Inside a robot's shoulder joint, one part must hold the motor and the fixed ring of the reducer, and pass their torque to the cast housing. Lengths run from the joint's output face.

- Output bearing: Ø138, back face at 18, with a recess Ø115, 2.3 deep.
- Housing: seat Ø138.1 with its floor at 24; twelve M5 threads on Ø126; bore Ø116 from 24 to 37, wider behind.
- Reducer ring: Ø110, from 43 to 60, sixteen 5.5 holes on Ø100. Its Ø82 cup ends at 60.
- Shaft seal: Ø32, 61 to 65.
- Ball bearing: Ø37, 68 to 75, free to slide on a 2 mm wave washer in front of it.
- Stator: Ø100, 76 to 116, from a 750 W motor that needs cooling.
- End plate: pilot Ø100 from 118 to 121, rim Ø113, three 3.4 holes on Ø106.5.

Peak torque is 459 N m from the motor, and 520 N m when the joint's brake catches the arm and slips. Ring, bearing and stator must share one axis. 200 a year.

Every neighbour is round and coaxial, so this is a turned part, 105 mm long. Aluminium 6061 leads the stator's heat to the housing and keeps the arm light.

A flange Ø138 and 6 mm thick is clamped between bearing and housing. A spigot Ø114.98 enters the bearing's recess and centres the whole case there. The reducer ring sits in a Ø110 bore, with 2.5 mm of wall inside the housing's neck. Sixteen M5 threads in the bulkhead behind hold it, at 520 / 0.05 / 16 = 650 N each, which the screws' friction can carry. From there the torque runs forward through the 2.5 mm wall to the flange, at about 10.5 MPa of shear.

The same bulkhead holds the seal, and a Ø37 bore 9 mm deep for washer and bearing. Its fit has 0.01 mm of play a side, so the bearing can slide.

Round the stator the wall is 6.5 mm, enough for three M3 threads in its end.

CAD program (CadQuery, mm):

```python
"""Large motor case."""

import cadquery as cq

TRUE_FIT = 0.01  # a side: play of the pilots that centre a gear set
PRELOAD_H = 2

ball, seal = (25, 37, 7), 32
ring, ring_w, ring_bolts, ring_m, ring_n = 69, 18, 63, 5, 12
case_flange, neck, barrel, cup, cup_l = 6, 57.5, 56.5, 41, 42
spline, spline_w, spline_bolts, spline_m, spline_n, spline_screw = 55, 17, 50, 5, 16, 25
stator, stator_l = 50, 40

seat_z = ring_w + case_flange
gear_z = ring_w + cup_l
front_z = gear_z + 6 + PRELOAD_H
motor_z = front_z + ball[2]
plate_z = motor_z + stator_l + 3
wall_r = (stator + barrel) / 2

PLATE_ANGLES = (110, 230, 350)
CASE_SPIGOT = 2
PITCH_OF = {3: 0.5, 5: 0.8}
CLEAR = {5: 5.5}


def half_section(*corners):
    """A sketch to revolve about z: corners (r, z), or (r, z, chamfer)."""
    points = []
    for before, corner, after in zip(corners[-1:] + corners, corners, corners[1:] + corners[:1]):
        here = cq.Vector(*corner[:2], 0)
        if corner[2:]:
            for other in (before, after):
                point = here + (cq.Vector(*other[:2], 0) - here).normalized() * corner[2]
                points.append((point.x, point.y))
        else:
            points.append(corner)
    return cq.Workplane("XZ").polyline(points).close()


def turned(*corners):
    return half_section(*corners).revolve(360, (0, 0, 0), (0, 1, 0))


def tapped(m, depth):
    """A blind thread, with the core hole and the drill's point below it."""
    core, drilled = (m - PITCH_OF[m]) / 2, depth + 2.5 * PITCH_OF[m]
    return turned((0, 0.5), (m / 2, 0.5), (m / 2, -depth), (core, -depth), (core, -drilled), (0, -drilled - 0.6 * core)).val()


spigot, nose, ball_r, end = neck - TRUE_FIT, ring_w - CASE_SPIGOT, ball[1] / 2 + TRUE_FIT, plate_z + 3

case = turned(
    (spline, nose, 0.3), (spigot, nose, 0.3), (spigot, ring_w),
    (ring, ring_w, 0.5), (ring, seat_z, 0.8), (neck, seat_z),
    (neck, gear_z + 3, 0.2), (barrel, gear_z + 3),
    (barrel, end, 0.4), (stator, end, 0.4), (stator, motor_z + 1),
    (stator - 2, motor_z + 1), (stator - 2, motor_z),
    (ball_r, motor_z, 0.4), (ball_r, gear_z + 6),
    (seal / 2 - 1, gear_z + 6), (seal / 2 - 1, gear_z + 5),
    (seal / 2, gear_z + 5), (seal / 2, gear_z + 1, 0.4),
    (cup + 1, gear_z + 1), (cup + 1, gear_z), (spline, gear_z),
)

ring_holes = (
    cq.Workplane("XY", origin=(0, 0, ring_w))
    .polarArray(ring_bolts, 180 / ring_n, 360, ring_n)
    .circle(CLEAR[ring_m] / 2)
    .extrude(case_flange)
)

spline_thread = tapped(spline_m, spline_screw - spline_w + 2 * PITCH_OF[spline_m])
spline_holes = (
    cq.Workplane(cq.Plane(origin=(0, 0, gear_z), xDir=(1, 0, 0), normal=(0, 0, -1)))
    .polarArray(spline_bolts, 180 / spline_n, 360, spline_n)
    .eachpoint(lambda loc: spline_thread.moved(loc), True)
)

plate_thread = tapped(3, 10)
plate_holes = (
    cq.Workplane("XY", origin=(0, 0, end))
    .polarArray(wall_r, PLATE_ANGLES[0], 360, len(PLATE_ANGLES))
    .eachpoint(lambda loc: plate_thread.moved(loc), True)
)

result = case.cut(ring_holes).cut(spline_holes).cut(plate_holes)
```
